- Elbow of a robot arm: holds the elbow and roll drives and a loop of harness. 200 a year; low mass matters.
- Datum: elbow axis along Y at X = Z = 0; roll axis along X at Y = 0, Z = 140 mm.
- Elbow reducer seats at Y −120, from −Y: spigot 143, flange 170, twelve M6 on 157.
- Its motor seats at Y −42, from +Y, at X −19.8, Z 73.9: spigot 95, four M6 on 115. The gears between run in grease.
- Seal 40 x 52 x 7 on the elbow axis, Y −61 to −54.
- Roll reducer seats at X 178, from +X: spigot 84, flange 110, eight M5 on 99.
- Forearm bearing 90 x 115 x 13, outer face at X 235.
- Roll motor's bracket: seat at Y −119, centred on X 110, Z 140; four M4 on 22 x 44.
- Clamp for the plug of the forearm's leads: seats inside at X 147, at Y 0, Z 66; one M5 from +X.
- Motors and harness go in from +Y, under a cover.
- Peak moment from the forearm: 825 N·m. Wood dust.

Two drives at right angles, a closed grease room and space for cables make a shape for a cored sand casting. A356 keeps it light.

The casing has walls of 7 to 8 mm and is open at Y 72, so motors and harness go in before the cover closes it. Inside, a separate wall round the gears keeps the grease in and carries the seal.

The forearm's moment enters through a round root of 128 mm diameter. Round the 115 mm bearing that leaves 6.5 mm of metal. If this ring took the whole moment, it would see 825,000 / 71,700 = 11.5 MPa. The flat wall behind it is the weaker place, so haunches fill the inside corners above and below the root. Under the root the wall grows to about 17 mm. The root joins the casing with a 5 mm fillet.

Two ribs on the back are milled flat, and the casting stands on them while the root is bored.

CAD program (FreeCAD, mm):

```python
"""Elbow housing."""

import math
import FreeCAD as App
import Part
from FreeCAD import Vector

ELBOW_UP = 140
STOCK = 3
TIGHT = 0.02
PITCH = {3: 0.5, 4: 0.7, 5: 0.8, 6: 1, 8: 1.25, 10: 1.5, 12: 1.75, 14: 2, 16: 2}
CLEARANCE = {3: 3.4, 4: 4.5, 5: 5.5, 6: 6.6, 8: 9, 10: 11, 12: 13.5}
COUNTERBORE = {3: 6.5, 4: 8, 5: 10, 6: 11, 8: 14}
TOOLING_D = 6.6  # holes by which a casting is bolted to its fixture
MARK_D = 3  # two dots line up across each joint at its zero, to within half a turn of its motor; the encoder gives the rest

# Reducers and servo; bolt circles: diameter, count
J3_REDUCER_D, J3_REDUCER_FLANGE, J3_REDUCER_SPIGOT, J3_REDUCER_BOLTS = 170, 30, 143, (157, 12)
J4_REDUCER_D, J4_REDUCER_FLANGE, J4_REDUCER_SPIGOT, J4_REDUCER_BOLTS = 110, 34, 84, (99, 8)
J3_SERVO_SPIGOT, J3_SERVO_BOLTS = 95, (115, 4)
J3_GEARS = (1.5, 37, 65)  # module, pinion teeth, wheel teeth
J3_CENTRES = J3_GEARS[0] * (J3_GEARS[1] + J3_GEARS[2]) / 2
J3_Y = -150
J3_TUBE_D = 40
ELBOW_PROFILE = [(165, 208), (0, 202), (-78, 182), (-102, 110), (-102, -6), (-60, -66), (72, -60), (165, 62)]
ELBOW_CORNER = 24
ELBOW_WALL = 8
ROOT_FILLET = 5
ELBOW_HAUNCHES = [[(165, 112), (148, 98), (148, 60), (136, 50), (84, -36), (165, -36)], [(165, 166), (141, 188), (40, 200), (165, 208)]]
ELBOW_FAR = -130
ELBOW_SEAM = 72
ELBOW_BARREL_D = 196
ELBOW_BARREL_Y = -135
ELBOW_SCREWS = [(146, 190), (-48, 171), (-84, 15), (-40, -47), (64, -42), (147, 68)]
J3_SEAT_Y, J3_ROOF_Y, J3_MOTOR_Y, J3_MOTOR_TURN = J3_Y + J3_REDUCER_FLANGE, -61, -42, 105
J3_MOTOR_AT = (J3_CENTRES * math.cos(math.radians(J3_MOTOR_TURN)), J3_CENTRES * math.sin(math.radians(J3_MOTOR_TURN)))
FEET_X, FEET_Z, FEET_Y, FEET_W = -105, (55, 150), (-110, 44), 12  # two milled ribs on the back, on which the casting stands while its root is bored
ROOT_D, ROOT_X, ROOT_PAD, J4_X = 128, 235, (30, 36), 212
ROOT_BEARING = (90, 115, 13)  # a 6818 in the root's mouth shares the forearm's tilting moment with the J4 unit's own bearing, 40 behind it
J4_SEAT_X = J4_X - J4_REDUCER_FLANGE
J4_MOTOR_X = 135
J4_PAD_Y = -119
CLIP_X, CLIP_Z, CLIP_PAD = (147, 166), 66, (16, 22)  # under the root a clamp holds the plug of the forearm's leads


def point(axis, level, spot=(0, 0)):
    """A point at that level along X, Y or Z; spot holds the other two coordinates, in their order."""
    return Vector(*spot[:"XYZ".index(axis)], level, *spot["XYZ".index(axis):])


def toward(axis, sign, level, spot=(0, 0)):
    """The place of a round part whose own z runs along that axis."""
    across = Vector(0, 1, 0) if axis == "X" else Vector(1, 0, 0)
    along = point(axis, sign)
    return App.Placement(point(axis, level, spot), App.Rotation(across, along.cross(across), along, "ZXY"))


def drum(axis, start, end, d, spot=(0, 0), draft=0):
    """A cylinder from start to end, d across at its start; with draft it narrows from there."""
    length = abs(end - start)
    if draft:
        solid = Part.makeCone(d / 2, d / 2 - length * math.tan(math.radians(draft)), length)
    else:
        solid = Part.makeCylinder(d / 2, length)
    solid.Placement = toward(axis, math.copysign(1, end - start), start, spot)
    return solid


def rounded_wire(axis, level, corners, r):
    points = [point(axis, level, c) for c in corners]
    if not r:
        return Part.makePolygon(points + points[:1])
    arcs = []
    for before, corner, after in zip(points[-1:] + points, points, points[1:] + points[:1]):
        a, b = (before - corner).normalize(), (after - corner).normalize()
        half = a.getAngle(b) / 2
        reach = r / math.tan(half)
        middle = corner + (a + b).normalize() * (r / math.sin(half) - r)
        arcs.append((corner + a * reach, middle, corner + b * reach))
    edges = []
    for arc, following in zip(arcs, arcs[1:] + arcs[:1]):
        edges.append(Part.Arc(*arc).toShape())
        edges.append(Part.LineSegment(arc[2], following[0]).toShape())
    return Part.Wire(edges)


def grid(w, h, spot=(0, 0), turn=0):
    """The four corners of a rectangle."""
    c, s = math.cos(math.radians(turn)), math.sin(math.radians(turn))
    corners = [(a * w / 2, b * h / 2) for a, b in ((1, 1), (-1, 1), (-1, -1), (1, -1))]
    return [(spot[0] + x * c - y * s, spot[1] + x * s + y * c) for x, y in corners]


def ring(d, count, spot=(0, 0), start=None):
    """A bolt circle; it starts half a pitch off the first axis unless told."""
    turns = [math.radians((180 / count if start is None else start) + 360 * k / count) for k in range(count)]
    return [(spot[0] + d / 2 * math.cos(t), spot[1] + d / 2 * math.sin(t)) for t in turns]


def slab(axis, start, end, size, spot=(0, 0), r=0, turn=0, draft=0):
    """A rectangular block from start to end, with corner radius r; with draft it narrows from its start."""
    first = rounded_wire(axis, start, grid(*size, spot, turn), r)
    if not draft:
        return Part.Face(first).extrude(point(axis, end - start))
    less = abs(end - start) * math.tan(math.radians(draft))
    last = rounded_wire(axis, end, grid(size[0] - 2 * less, size[1] - 2 * less, spot, turn), r)
    return Part.makeLoft([first, last], True, True)


def drawn(axis, low, parting, high, size, spot=(0, 0), r=0):
    """A block of a pattern, with draft both ways from the parting."""
    return slab(axis, parting, high, size, spot, r, draft=1.2).fuse(slab(axis, parting, low, size, spot, r, draft=1.2))


def eased(solid, axis, level, r):
    """The solid with the edges of its end at that level rounded."""
    return solid.makeFillet(r, [e for e in solid.Edges if abs(e.CenterOfMass["XYZ".index(axis)] - level) < 0.01])


def turned(axis, mouth, floor, side, spots):
    """Round cutters sunk along an axis from the mouth at each spot; side lists radius and height from the mouth."""
    outline = [(0, 0), *side, (0, side[-1][1]), (0, 0)]
    half = Part.Face(Part.makePolygon([Vector(x, 0, z) for x, z in outline]))
    solids = []
    for spot in spots:
        solid = half.revolve(Vector(0, 0, 0), Vector(0, 0, 1), 360)
        solid.Placement = toward(axis, math.copysign(1, mouth - floor), mouth, spot)
        solids.append(solid)
    return solids


def faced(axis, mouth, floor, d, spot=(0, 0), r=0):
    """A milled face; d is a pair for a rectangle."""
    if isinstance(d, tuple):
        return [slab(axis, mouth, floor, d, spot, r)]
    return [drum(axis, mouth, floor, d, spot)]


def seat(axis, mouth, floor, d, spot=(0, 0), lead=0.8):
    if not lead:
        return [drum(axis, mouth, floor, d, spot)]
    return turned(axis, mouth, floor, [(d / 2 + lead, 0), (d / 2, -lead), (d / 2, -abs(mouth - floor))], [spot])


def drilled(axis, mouth, floor, d, spots):
    return [drum(axis, mouth, floor, d, spot) for spot in spots]


def zero_mark(axis, mouth, deep, spot):
    return drilled(axis, mouth, mouth + deep, MARK_D, [spot])


def tapped(axis, mouth, floor, m, spots):
    r, deep, pitch = m / 2, abs(mouth - floor), PITCH[m]
    side = [(r, 0), (r, -deep), (r - pitch / 2, -deep), (r - pitch / 2, -deep - 2 * pitch)]
    return turned(axis, mouth, floor, side, spots)


def bolted(axis, mouth, floor, m, spots, sunk=0):
    """Clearance holes for screws of thread m, counterbored if sunk."""
    if not sunk:
        return drilled(axis, mouth, floor, CLEARANCE[m], spots)
    head, r = COUNTERBORE[m] / 2, CLEARANCE[m] / 2
    return turned(axis, mouth, floor, [(head, 0), (head, -sunk), (r, -sunk), (r, -abs(mouth - floor))], spots)


J4_AXIS, J4_PAD = (0, ELBOW_UP), (J4_MOTOR_X - 25, ELBOW_UP)
BRACKET_BOLTS = grid(22, 44, J4_PAD)
J3_MOTOR_BOLTS = ring(*J3_SERVO_BOLTS, J3_MOTOR_AT, J3_MOTOR_TURN + 45)
ELBOW_FACES = {
    "cover seat": faced("Y", ELBOW_SEAM + STOCK + 1, ELBOW_SEAM, (280, 290), (32, 70)),
    "J3 motor seat": faced("Y", J3_MOTOR_Y + STOCK + 1, J3_MOTOR_Y, 138, J3_MOTOR_AT),
    "J3 motor pilot": seat("Y", J3_MOTOR_Y, J3_MOTOR_Y - 10, J3_SERVO_SPIGOT, J3_MOTOR_AT),
    "bracket seat": faced("Y", J4_PAD_Y + STOCK + 1, J4_PAD_Y, (48, 64), J4_PAD, r=9),
    "J3 reducer seat": seat("Y", ELBOW_BARREL_Y, J3_SEAT_Y, J3_REDUCER_D + 4),
    "J3 reducer pilot": seat("Y", J3_SEAT_Y, J3_SEAT_Y + 20, J3_REDUCER_SPIGOT),
    "seal face": faced("Y", J3_ROOF_Y - STOCK - 1, J3_ROOF_Y, 66),
    "seal seat": seat("Y", J3_ROOF_Y, J3_ROOF_Y + 7, 52),
    "feet": faced("X", FEET_X - 2 * STOCK, FEET_X, (300, 300), (0, sum(FEET_Z) / 2)),
    "root face": faced("X", ROOT_X + STOCK + 1, ROOT_X, ROOT_D + 8, J4_AXIS),
    "root bearing seat": seat("X", ROOT_X, ROOT_X - ROOT_BEARING[2] - 0.5, ROOT_BEARING[1] + TIGHT, J4_AXIS),  # the ring slides; the unit locates the forearm
    "J4 unit seat": seat("X", ROOT_X - ROOT_BEARING[2] - 0.5, J4_SEAT_X, J4_REDUCER_D + 2, J4_AXIS, 0),
    "J4 unit pilot": seat("X", J4_SEAT_X, J4_SEAT_X - 15, J4_REDUCER_SPIGOT, J4_AXIS),
}
ELBOW_HOLES = {
    "cover screws": tapped("Y", ELBOW_SEAM, ELBOW_SEAM - 13, 5, ELBOW_SCREWS),
    "J3 motor bolts": tapped("Y", J3_MOTOR_Y, J3_MOTOR_Y - 12, 6, J3_MOTOR_BOLTS),
    "J3 reducer bolts": tapped("Y", J3_SEAT_Y, J3_SEAT_Y + 15, 6, ring(*J3_REDUCER_BOLTS)),
    "J4 unit bolts": tapped("X", J4_SEAT_X, J4_SEAT_X - 16, 5, ring(*J4_REDUCER_BOLTS, J4_AXIS)),
    "bracket screws": bolted("Y", ELBOW_FAR - 1, J4_PAD_Y + 4, 4, BRACKET_BOLTS, 5),
    "grease ports": tapped("Y", J3_ROOF_Y + 12, J3_ROOF_Y - 2, 8, ring(90, 5, start=250)[:2]),
    "clamp screw": bolted("X", CLIP_X[1], CLIP_X[0] - 1, 5, [(0, CLIP_Z)]),
    "side tooling": drilled("Y", ELBOW_FAR, ELBOW_FAR + 10, TOOLING_D, [(56, 174), (-14, 170), (128, 66)]),
    "rear tooling": drilled("X", -100, -76, TOOLING_D, [(y, 122) for y in (26, 0, -26)]),
    "J3 mark": zero_mark("Z", -ELBOW_BARREL_D / 2, 3.5, (0, ELBOW_BARREL_Y + 7)),
    "J4 mark": zero_mark("Z", ELBOW_UP - ROOT_D / 2 - 1, 3, (ROOT_X - 18, 0)),
}


def casing(start, end, inset_start, inset_end):
    """The elbow's side profile from one y to another, set in by so much at each."""
    wires = []
    for y, inset in ((start, inset_start), (end, inset_end)):
        corners = [Vector(x, z, 0) for x, z in ELBOW_PROFILE]
        along = [(b - a).normalize() for a, b in zip(corners, corners[1:] + corners[:1])]
        inward = [Vector(-d.y, d.x, 0) for d in along]
        moved = [c + (m + n) * (inset / (1 + m.dot(n))) for c, m, n in zip(corners, inward[-1:] + inward, inward)]
        wires.append(rounded_wire("Y", y, [(p.x, p.y) for p in moved], ELBOW_CORNER - inset))
    return Part.makeLoft(wires, True, True)


def screw_columns(start, end):
    """Bosses for the cover's screws, each run into the nearest wall."""
    wall = rounded_wire("Y", start, ELBOW_PROFILE, ELBOW_CORNER)
    columns = []
    for spot in ELBOW_SCREWS:
        here = point("Y", start, spot)
        nearest = wall.distToShape(Part.Vertex(here))[1][0][0]
        out = (nearest - here).normalize()
        columns.append(slab("Y", start, end, (40, 18), (spot[0] + 11 * out.x, spot[1] + 11 * out.z), 8.5, math.degrees(math.atan2(out.z, out.x))))
    return columns


def clamp_pad():
    return drawn("Y", -CLIP_PAD[0] / 2, 0, CLIP_PAD[0] / 2, (CLIP_X[1] - CLIP_X[0], CLIP_PAD[1]), (sum(CLIP_X) / 2, CLIP_Z + 3), 2)


def at_root(vertex):
    """Whether a vertex lies where the root's drum leaves the casing."""
    off_axis = math.hypot(vertex.Y - J4_AXIS[0], vertex.Z - J4_AXIS[1])
    return 149 < vertex.X < 166 and abs(off_axis - (ROOT_D + 2) / 2) < 0.3


def elbow_outside():
    body = eased(casing(0, ELBOW_FAR, 0, 2.8), "Y", ELBOW_FAR, 10)
    body = body.fuse(casing(0, ELBOW_SEAM + STOCK, 0, 1.5))
    body = body.fuse(drum("Y", -96, ELBOW_BARREL_Y, ELBOW_BARREL_D, draft=1.2))
    body = body.fuse(eased(drum("Y", -100, -72, 168), "Y", -72, 10))
    body = body.fuse(drum("X", 150, ROOT_X + STOCK, ROOT_D + 2, J4_AXIS, 0.7)).removeSplitter()
    body = body.makeFillet(ROOT_FILLET, [e for e in body.Edges if e.Vertexes and all(at_root(v) for v in e.Vertexes)])
    body = body.fuse(clamp_pad())
    body = body.fuse([drawn("Y", FEET_Y[0], 0, FEET_Y[1], (32, FEET_W), (FEET_X + 11.5, z), 2) for z in FEET_Z])
    long, wide = ROOT_PAD
    body = body.fuse(drawn("Y", -wide / 2, 0, wide / 2, (long, 8), (ROOT_X - 1 - long / 2, ELBOW_UP + ROOT_D / 2), 2))  # a pad on top of the root
    return body.removeSplitter()


def elbow_prints():
    return [casing(ELBOW_SEAM + STOCK, ELBOW_SEAM + 45, ELBOW_WALL + 1.5, ELBOW_WALL + 3),
            drum("Y", J3_SEAT_Y - STOCK, ELBOW_BARREL_Y - 40, J3_REDUCER_D + 4 - 2 * STOCK, draft=0.5),
            drum("X", J4_SEAT_X + STOCK, ROOT_X + 40, J4_REDUCER_D + 2 - 2 * STOCK, J4_AXIS)]


def elbow_core():
    core = eased(casing(0, ELBOW_FAR + ELBOW_WALL - 1, ELBOW_WALL, ELBOW_WALL + 2.5), "Y", ELBOW_FAR + ELBOW_WALL - 1, 5)
    core = core.fuse(casing(0, ELBOW_SEAM + STOCK, ELBOW_WALL, ELBOW_WALL + 1.5))
    core = core.cut(screw_columns(ELBOW_SEAM - 22, ELBOW_SEAM + STOCK))
    for haunch in ELBOW_HAUNCHES:
        core = core.cut(Part.Face(rounded_wire("Y", ELBOW_FAR, haunch, 0)).extrude(Vector(0, ELBOW_SEAM + STOCK - ELBOW_FAR, 0)))
    core = core.cut([drum("Y", -140, -98, ELBOW_BARREL_D - 8), drum("Y", -140, -74, 165), drum("Y", -140, J3_ROOF_Y + 12, 128)])  # the J3 gear case
    core = core.cut([drum("Y", -98, -60, 108, J3_MOTOR_AT), slab("Y", -62, J3_MOTOR_Y + STOCK, (100, 100), J3_MOTOR_AT, 12, J3_MOTOR_TURN)])
    core = core.cut([slab("Y", -140, J4_PAD_Y + STOCK, (44, 60), J4_PAD, 10), clamp_pad()])
    core = core.fuse([drum("Y", J3_SEAT_Y - 10, -100, J3_REDUCER_SPIGOT - 2 * STOCK), drum("Y", J3_SEAT_Y + 18, -83, J3_REDUCER_SPIGOT + 4)])
    core = core.fuse(drum("Y", -90, J3_ROOF_Y + 1, 110).cut(drum("Y", J3_ROOF_Y - STOCK, -50, 62)))
    core = core.fuse([drum("Y", -90, -30, J3_TUBE_D + 4), drum("Y", -90, -30, J3_SERVO_SPIGOT - 2 * STOCK, J3_MOTOR_AT)])
    core = core.fuse(drum("X", 150, J4_SEAT_X + 10, J4_REDUCER_SPIGOT - 2 * STOCK, J4_AXIS))
    core = core.fuse(elbow_prints()).removeSplitter()
    return max(core.Solids, key=lambda s: s.Volume)


elbow = elbow_outside().cut(elbow_core())
for solids in ELBOW_FACES.values():
    elbow = elbow.cut(solids)
elbow = elbow.cut([s for solids in ELBOW_HOLES.values() for s in solids])

result = elbow.removeSplitter()
Part.show(result)
```
